Under the front stretcher post on each side of a tracked carrier, the deck frame is only 1.9 mm sheet and would flex. Design the piece that carries the post's load into the hull's upright side wall, 2.3 mm steel. Measured from the corner where the wall's inner face meets the underside of the frame, the post's foot reaches 86 mm inboard, and the load, up to 750 N downwards, acts 28 mm inboard. There is about 150 mm of height down to the floor. It sits inside the hull, out of the mud; 400 are needed a year.

A load 28 mm from the wall makes 750 × 0.028 = 21 N·m, which the wall should take as a push and a pull far apart. A flat triangular knee does that. It runs 110 mm down the wall, so the pair of forces is only 21 / 0.11 = 190 N.

Along the frame it runs 80.7 mm and ends 5 mm short of the post's toe, so nearly all of the foot inboard of the wall has metal under it. I cut it from 1.9 mm S235, the frame's own gauge, which makes the weld between them even. Stress doesn't call for a stronger steel: at the wall, 750 N over 110 × 1.9 mm is under 4 MPa in shear, and the 21 N·m bends the same section to about 5.5 MPa.

The two tips end in 10 mm edges instead of points, which would burn away in welding, and their corners are rounded to 5 mm. It is a single laser cut with no bends, and the same piece serves left and right.

The part in CadQuery (millimetres):

```python
"""Post knee. Carries the front post into the hull's side wall. The origin is the corner of the wall's inner face and the frame's underside; x runs outboard, y up."""

import cadquery as cq

GA14 = 1.9
GA13 = 2.28
HULL_X = 295
INSIDE_X = HULL_X - GA13
POST_TOE = 207


knee = (
    cq.Workplane("XY")
    .polyline([(0, 0), (POST_TOE + 5 - INSIDE_X, 0), (POST_TOE + 5 - INSIDE_X, -10), (-10, -110), (0, -110)])
    .close()
    .extrude(GA14 / 2, both=True)
    .edges("|Z and (not >X) and (not >Y)")
    .fillet(5)
)

result = knee
```
